- Lower end of a turning valve cartridge in a pool cleaner head: it closes the suction chamber round the valve's mouth and guides the cartridge in the fixed body.
- Datum: the cartridge's lower end face, lengths upward. Its bore there is 45.4 mm, its wall about 1.8 mm.
- The body's bore round the plate is 50.6 mm; a shoulder with a 48 mm opening lies at -3.3.
- The soft valve's mouth passes through the middle. Its neck is 35.2 mm with three 37 mm sealing ribs and 11 mm long, between a 44 mm flange below and a 38.4 mm bead above. The flange's top is at -2.5.
- A 42 x 2 O-ring seals to the cartridge.
- 35 kPa of suction above, none below; slow turning in gritty water.
- The owner removes it by hand.
- 30,000 a year.

With the valve shut, suction lifts plate and valve with 35 kPa x 1,616 mm² = 57 N. That presses the rim on to the cartridge's end, so no fastener is needed, and the plate pulls out by hand.

The rim is also a wet bearing, which is why the plate is acetal. It is 50.1 mm across and 2.5 mm thick, with 0.25 mm of play in the body and 0.8 mm above the shoulder.

A spigot enters the cartridge with 0.15 mm of play. Its O-ring groove leaves 1.6 mm for the 2 mm cord, a squeeze of a fifth; two slides in the mould form it. The 36 mm bore presses the valve's ribs by about 0.5 mm, and its 11 mm length fits between flange and bead.

Eight small ribs back the inner sleeve. The gate sits on a 0.6 mm flat of the rim, so its stub can't rub in the bore.

The part in FreeCAD (millimetres):

```python
"""Inlet plate. Suction seats its rim on the cartridge's end, where the rim is the swivel's lower journal. An O-ring seals round it, and the valve's ribs seal in its bore.
Here z = 0 is the rim's underside, 2.5 mm below the cartridge's end. Stations (S_...) are distances along the body's axis, with the shoulder at 44."""

import math
import FreeCAD as App
import Part
from FreeCAD import Vector

CORE_SLOPE = math.tan(math.radians(0.55))  # on long cores
S_SEAT = 44  # the shoulder in the body that keeps the inlet plate in
BODY_BORE_R = 25.3
FIT, RUN = 0.15, 0.25  # radial play of pieces that are pushed together, and of those that turn or slide far
CARTRIDGE_WALL = 1.8
RELIEF = 0.85  # above the plate's rim, the cartridge clears the body's bore by this
SEAT_PLAY = 0.8
PLATE_RIM_T, PLATE_H, PLATE_BORE_R, PLATE_RIBS, PLATE_GLAND_Z = 2.5, 11, 18, 8, 4.5
GLAND_DEPTH = 1.6
GLAND_W = 2.7
GATE_FLAT = 0.6  # on the rim, so that the gate's stub stays clear of the bore
S_PLATE = S_SEAT + SEAT_PLAY
S_CARTRIDGE = S_PLATE + PLATE_RIM_T


def bore_r(station):
    """The body's bore, which opens upward."""
    return BODY_BORE_R + (station - S_SEAT) * CORE_SLOPE


def outline(points, y=0):
    """A closed polygon parallel to the XZ plane, at y."""
    corners = [Vector(x, y, z) for x, z in points]
    return Part.Face(Part.makePolygon(corners + corners[:1]))


def cartridge_r(station):
    """The housing's bore."""
    return bore_r(station) - RELIEF - CARTRIDGE_WALL


mouth = cartridge_r(S_CARTRIDGE)
rim, spigot, root = BODY_BORE_R - RUN, mouth - FIT, mouth - GLAND_DEPTH
low, high = PLATE_GLAND_Z, PLATE_GLAND_Z + GLAND_W
face, sleeve = high + 1.6, PLATE_BORE_R + 2
plate = outline([(PLATE_BORE_R + 0.5, 0), (rim - 0.4, 0), (rim, 0.4), (rim, PLATE_RIM_T), (spigot, PLATE_RIM_T), (spigot, low), (root, low), (root, high), (spigot, high), (spigot, face - 0.6),
                 (spigot - 0.5, face), (sleeve + 0.1, face), (sleeve, PLATE_H), (PLATE_BORE_R + 0.1, PLATE_H), (PLATE_BORE_R, 0.5)]).revolve(Vector(0, 0, 0), Vector(0, 0, 1), 360)
plate = plate.cut(Part.makeBox(5, 60, 20, Vector(rim - GATE_FLAT, -30, -5)))

# Ribs on the inner face
rib = outline([(sleeve - 1, face - 0.5), (spigot - 0.8, face - 0.5), (spigot - 0.9, face + 0.6), (sleeve - 1, PLATE_H - 0.2)], -0.7).extrude(Vector(0, 1.4, 0))
ribs = [rib.rotated(Vector(0, 0, 0), Vector(0, 0, 1), 360 * k / PLATE_RIBS) for k in range(PLATE_RIBS)]
plate = plate.multiFuse(ribs).removeSplitter()

result = plate
Part.show(result)
```
